- The turning drum of a micrometer: fingers drive it, and it carries the 0.01 mm scale. One turn is 0.5 mm.
- Datum: the reading edge, z = 0, positive to the rear.
- Sleeve beneath the edge: Ø14.8. The edge should lie close over it, to limit parallax.
- Inside, fixed nuts Ø14 reach z = 39.7 when the reading is 0.
- Spindle: male 1:10 taper, Ø7.0 at z = 41, narrowing to the rear and ending at z = 48.5.
- A screwed collar, Ø8.7, clamps the thimble onto the taper by its rear face at z = 49.5.
- Scale lines at least 0.8 mm apart. Diameter limit 25 mm.
- Torque by hand: up to 0.7 N m, with oily fingers.
- Yearly need: 5,000.

With 0.5 mm a turn, the scale needs 50 lines. The bore is 15 mm, 0.1 mm clear of the sleeve all round, and the edge is 15.4 mm across: π × 15.4 / 50 = 0.97 mm a line. The edge keeps a 0.2 mm land and stands 0.3 mm above the sleeve. A 10° bevel carries the lines down to it, every fifth one longer.

The bore is 41 mm deep, 1.3 mm clear of the nuts at zero. Behind it the end wall holds the 1:10 taper, which needs no key and lets the drum be set at any angle. At friction 0.15, about 280 N of clamping carries 0.7 N m.

Free-cutting steel is turned, the bore and taper ground, and the outside satin-chromed. The body is 17.4 mm across. The 18 mm grip has a rolled diamond knurl 0.25 mm deep for oily fingers.

CAD program (CadQuery, mm):

```python
"""Thimble."""

from math import pi, radians, tan
import cadquery as cq

READING = 6
DIVISIONS = 50
TIP_OUT = 5
TICK_DEPTH = 0.08  # 90 degree vee
EDGE = 0.3
BOSS_END = 46
ANVIL_SEAT = -29.5
ANVIL_L = 10
ANVIL_FACE = ANVIL_SEAT + ANVIL_L + TIP_OUT
SPINDLE_X = ANVIL_FACE + READING + TIP_OUT
SCREW_END = 98.5
TAPER_D, TAPER = 7.1, 0.1  # 1:10 seat of the thimble; both cones are ground to one gauge
THIMBLE_BORE, THIMBLE_PLAY = 15, 0.2
SLEEVE_D, ZERO_Z = THIMBLE_BORE - THIMBLE_PLAY, 3
THIMBLE_X = BOSS_END + ZERO_Z + READING
THIMBLE_D, THIMBLE_L, THIMBLE_EDGE_D, BEVEL = 17.4, 49.5, SLEEVE_D + 2 * EDGE, 10
BEVEL_L = (THIMBLE_D - THIMBLE_EDGE_D) / 2 / tan(radians(BEVEL))
GRIP_D, GRIP, GRIP_STARTS, THIMBLE_END_D = 18, (26.5, 48), 48, 11
KNURL_ANGLE, KNURL_DEPTH = 30, 0.25  # rolled diamond knurl
MARK_SHORT, MARK_LONG = 3.2, 5.2
THIMBLE_DEPTH = 41


def half_section(*points):
    """A profile to revolve about Z, from (diameter, z) corners."""
    return cq.Workplane("XZ").polyline([(d / 2, z) for d, z in points]).close()


def taper_d(z):
    return TAPER_D - TAPER * (z - SCREW_END)


def pyramid(foot, apex):
    """A solid pyramid from the corners of its foot and its apex."""
    sides = [(a, b, apex) for a, b in zip(foot, foot[1:] + foot[:1])]
    faces = [cq.Face.makeFromWires(cq.Wire.makePolygon(corners, close=True))
             for corners in [foot] + sides]
    return cq.Solid.makeSolid(cq.Shell.makeShell(faces))


def knurled(blank, d, start, end, starts):
    """The blank with its largest diameter rolled into staggered rows of diamonds."""
    root = d / 2 - KNURL_DEPTH
    half = pi * root / starts
    rows = round((end - start) * tan(radians(KNURL_ANGLE)) / half)
    step, land = (end - start) / rows, 0.98
    x = root - 0.05
    diamond = pyramid(
        [cq.Vector(x, -land * half, 0), cq.Vector(x, 0, -land * step),
         cq.Vector(x, land * half, 0), cq.Vector(x, 0, land * step)],
        cq.Vector(d / 2, 0, 0),
    )
    diamonds = [
        diamond.moved(cq.Location((0, 0, start + row * step), (0, 0, 1), 360 * (k + row / 2) / starts))
        for row in range(1, rows)
        for k in range(starts)
    ]
    return (
        blank
        .intersect(cq.Workplane("XY").circle(root).extrude(2 * end, both=True))
        .union(cq.Compound.makeCompound(diamonds))
    )


def smooth_thimble():
    on_spindle = THIMBLE_X - SPINDLE_X
    bevel = cq.Location((THIMBLE_EDGE_D / 2, 0, 0), (0, 1, 0), BEVEL)
    thimble = half_section(
        (THIMBLE_BORE, 0), (THIMBLE_EDGE_D, 0), (THIMBLE_D, BEVEL_L), (THIMBLE_D, GRIP[0] - EDGE), (GRIP_D, GRIP[0]),
        (GRIP_D, GRIP[1] - EDGE), (GRIP_D - 2 * EDGE, GRIP[1]), (THIMBLE_END_D, THIMBLE_L), (taper_d(on_spindle + THIMBLE_L), THIMBLE_L),
        (taper_d(on_spindle + THIMBLE_DEPTH), THIMBLE_DEPTH), (THIMBLE_BORE, THIMBLE_DEPTH),
    ).revolve(360, (0, 0, 0), (0, 1, 0))
    short, long = (
        cq.Workplane(cq.Plane(bevel * cq.Location((0, 0, -EDGE))))
        .polyline([(-TICK_DEPTH, 0), (TICK_DEPTH, -2 * TICK_DEPTH), (TICK_DEPTH, 2 * TICK_DEPTH)])
        .close()
        .extrude(length + EDGE)
        .val()
        for length in (MARK_SHORT, MARK_LONG)
    )
    marks = [
        (short if k % 5 else long).moved(cq.Location((0, 0, 0), (0, 0, 1), 360 * k / DIVISIONS))
        for k in range(DIVISIONS)
    ]
    return thimble.cut(cq.Compound.makeCompound(marks))


result = knurled(smooth_thimble(), GRIP_D, *GRIP, GRIP_STARTS)
```
